Cleaning heads under a floor robot hang on swinging links. This part carries the moving end of one link, well out from the head's side plate.

- It stands square on a 4 mm stainless side plate, which has an 8.2 mm hole for it. Distances below are from the plate's outer face.
- The link's bush has a bore of 8.1 mm. Its flange, 15 mm across and 5.8 thick, faces the plate. The link's near face is 58 mm out, and the bush ends 62.2 mm out.
- The link swings about 12 degrees each way and must turn freely, with a few tenths of end play.
- If a head snags, the wheels push with 310 N; two posts on one side may take it all, across the axis. They stand one over the other, 34 mm apart, and the snag may be at the plate's lower edge, 78.5 mm below the lower post and 112.5 below the upper. The lower post then takes 310 × 112.5 / 34 = 1,026 N, and the upper 716 N the other way.
- The link must come off in service; the post stays.
- Splashes and detergent. 2,400 a year.

At 1,026 N and 60 mm out, the root sees 61.5 N m. A plain 8 mm pin would reach 1,220 MPa there, six times the yield of stainless 304, 205 MPa, and a 14 mm post 228 MPa, still 11% over it. The post is therefore 18 mm thick up to a shoulder, which brings the stress down to 107 MPa, and only then steps down to the bush.

The shoulder is at 52 mm, 0.2 short of the flange. The pin beyond it is 7.95 mm for the 8.1 bore. A groove at 62.3 mm, 6 mm in diameter and 0.8 wide, takes a standard clip, so the link has 0.3 mm of end play and comes off with pliers. 
The plate needs help too, as a 40 mm width of it would see 577 MPa. I ask its designer for an 8 mm stainless pad on the outer face, 40 mm wide and 68 high, bored 18.2 mm for both posts and welded to them and to the plate: that brings it to 144 MPa. The pad reaches 14 mm behind the posts' centres and 14 above the upper one, which leaves room for the weld. Beyond the pad the two posts' moments partly cancel: 310 N × 60 mm = 18.6 N m is left, or 174 MPa in the same width of bare plate.

An 8 mm spigot, 4 long, fills the plate's hole and sets the post in place for welding. That is why I turn it from 304 and not from a free-cutting grade, which welds badly. It takes two set-ups: pin, then spigot.

CAD program (FreeCAD, mm):

```python
"""Link post."""

import FreeCAD as App
import Part
from FreeCAD import Vector

HEAD_Y = 172
PLATE_T = 4
LINK_T = 4
LINK_Y = 234
PIN_D = 8
BUSH_FLANGE = 5.8
POST_D = 18  # up to the shoulder; the side plate's pad is bored for it
CLIP_GROOVE, GROOVE_W, PIN_END, PIN_PLAY = {6: 5, 8: 6}, 0.8, 2.4, 0.05  # pin diameter: groove of its DIN 6799 clip
PLATE_Y = HEAD_Y + PLATE_T
POST_SHOULDER = LINK_Y - BUSH_FLANGE - 0.2 - PLATE_Y
POST_GROOVE = LINK_Y + LINK_T + 0.3 - PLATE_Y


def turned(profile):
    """A solid of revolution about z from its half section (radius, z)."""
    points = [Vector(r, 0, z) for r, z in profile]
    face = Part.Face(Part.makePolygon(points + points[:1]))
    return face.revolve(Vector(0, 0, 0), Vector(0, 0, 1), 360)


def pin_end(d, z):
    """The half section of a pin's tip from its clip groove at z."""
    r, groove, tip = (d - PIN_PLAY) / 2, CLIP_GROOVE[d] / 2, z + GROOVE_W + PIN_END
    return [(r, z), (groove, z), (groove, z + GROOVE_W), (r, z + GROOVE_W), (r, tip - 0.6), (r - 0.6, tip), (0, tip)]


post = turned([(0, -PLATE_T), (PIN_D / 2, -PLATE_T), (PIN_D / 2, 0), (POST_D / 2, 0), (POST_D / 2, POST_SHOULDER), ((PIN_D - PIN_PLAY) / 2, POST_SHOULDER),
               *pin_end(PIN_D, POST_GROOVE)])

result = post
Part.show(result)
```
